Two plates in the base of a service robot are held apart by six of these parts. Two more stand on the upper plate and carry a body panel.

- Distance between the faces: 114 mm.
- Lower plate 6 mm thick, upper plate 4 mm; both have 6.6 mm holes for M6 screws, on the part's axis. The screws enter it by 8 to 12 mm.
- Four of them also carry a rubber sleeve at the foot, 18 mm long with a free bore of 15.4 mm. It must grip by its own stretch.
- A sliding bumper strikes these sleeves with up to 80 N, at most 18 mm above the lower plate.
- End load up to 150 N, pull or push, when someone pushes the robot's head; side load 10 N.
- All eight are to be interchangeable.
- Indoors; 800 a year.

One plain turned post serves all eight places. Bright aluminium bar of 16 mm needs no turning on its outside, and stretches the 15.4 mm sleeve by 0.6 mm, so the sleeve stays put without glue.

The faces set the distance between the plates, so both ends are faced to 114 mm and chamfered 0.5 mm. Each end has an M6 thread 14 mm deep, which leaves room beyond the longest screw's 12 mm. The tapping drill goes three pitches deeper.

The bumper's blow is the largest bending load: 80 N × 18 mm = 1.4 N m at the foot. Round the thread's hole the section is 394 mm³, so that is 3.7 MPa. A thinner post would be strong enough, but it wouldn't hold the sleeve.

CAD program (CadQuery, mm):

```python
"""Post. Turned, and tapped M6 at both ends."""

import cadquery as cq

FLOOR_Z = 70
FLOOR_T = 6
DECK_Z = 190
POST_D = 16
PILLAR_THREAD = 14
PITCH = {2: 0.4, 3: 0.5, 4: 0.7, 5: 0.8, 6: 1, 8: 1.25}
FLOOR_TOP = FLOOR_Z + FLOOR_T
POST_L = DECK_Z - FLOOR_TOP


def tapped(body, face, m, depth):
    """Blind metric threads, drilled three pitches deeper."""
    return (
        body.faces(face)
        .workplane()
        .cboreHole(m - PITCH[m], m, depth, depth + 3 * PITCH[m])
    )


post = cq.Workplane("XY").circle(POST_D / 2).extrude(POST_L)
post = post.edges("%CIRCLE").chamfer(0.5)
post = tapped(post, ">Z", 6, PILLAR_THREAD)
post = tapped(post, "<Z", 6, PILLAR_THREAD)

result = post
```
